A push-button station sits on a plate that can turn on a horizontal handlebar, so that its keys always face the operator. This part carries one end of the plate.

- Handlebar: 32 mm tube; its axis is the datum.
- Between bar and part runs a flanged plastic bush, pressed in: 36 mm outside, 12 mm long, of which 2 mm is flange.
- The plate is 70 mm wide and 5 mm thick. Its underside is 27 mm from the axis and is fixed to this part.
- Load: half of the 1.4 kg of station and plate, and hand pressure on the keys.
- Indoors. Quantity: 12 a year.

The load is tiny, so the bush and the weld set the shape. A flat piece laser-cut from S235 is enough.

It is 10 mm thick, which supports the bush over its full length behind the flange. Round the 36 mm bore runs a 26 mm radius, leaving 8 mm of steel, enough to press the bush in without spreading the eye.

From the eye the outline runs straight out to a flat edge 27 mm from the axis, where the plate lies. That edge is 56 mm long on a 70 mm plate. The 7 mm left at each end gives room to carry the weld round the corners. No bends are needed; only the bore is finished to size after welding, for the press fit.

The part in CadQuery (millimetres):

```python
"""Pendant lug."""

from math import acos, atan2, cos, hypot, sin
import cadquery as cq

PENDANT_PLATE = (250, 70, 5)
TILT_T = 10
PENDANT_BUSH = (32.3, 36, 12, 40, 2)
PENDANT_LUG_R = 26


def pendant_bearer():
    """The pendant's plate lies on its edge toward +y."""
    half = PENDANT_PLATE[1] / 2 - 7
    top = PENDANT_LUG_R + 1
    # the sides run from the plate's corners tangent to the lug's round
    angle = atan2(top, half) - acos(PENDANT_LUG_R / hypot(half, top))
    x, y = PENDANT_LUG_R * cos(angle), PENDANT_LUG_R * sin(angle)
    return (
        cq.Workplane("XY")
        .moveTo(-x, y)
        .threePointArc((0, -PENDANT_LUG_R), (x, y))
        .lineTo(half, top)
        .lineTo(-half, top)
        .close()
        .extrude(TILT_T)
        .cut(cq.Workplane("XY").circle(PENDANT_BUSH[1] / 2).extrude(TILT_T))
    )


result = pendant_bearer()
```
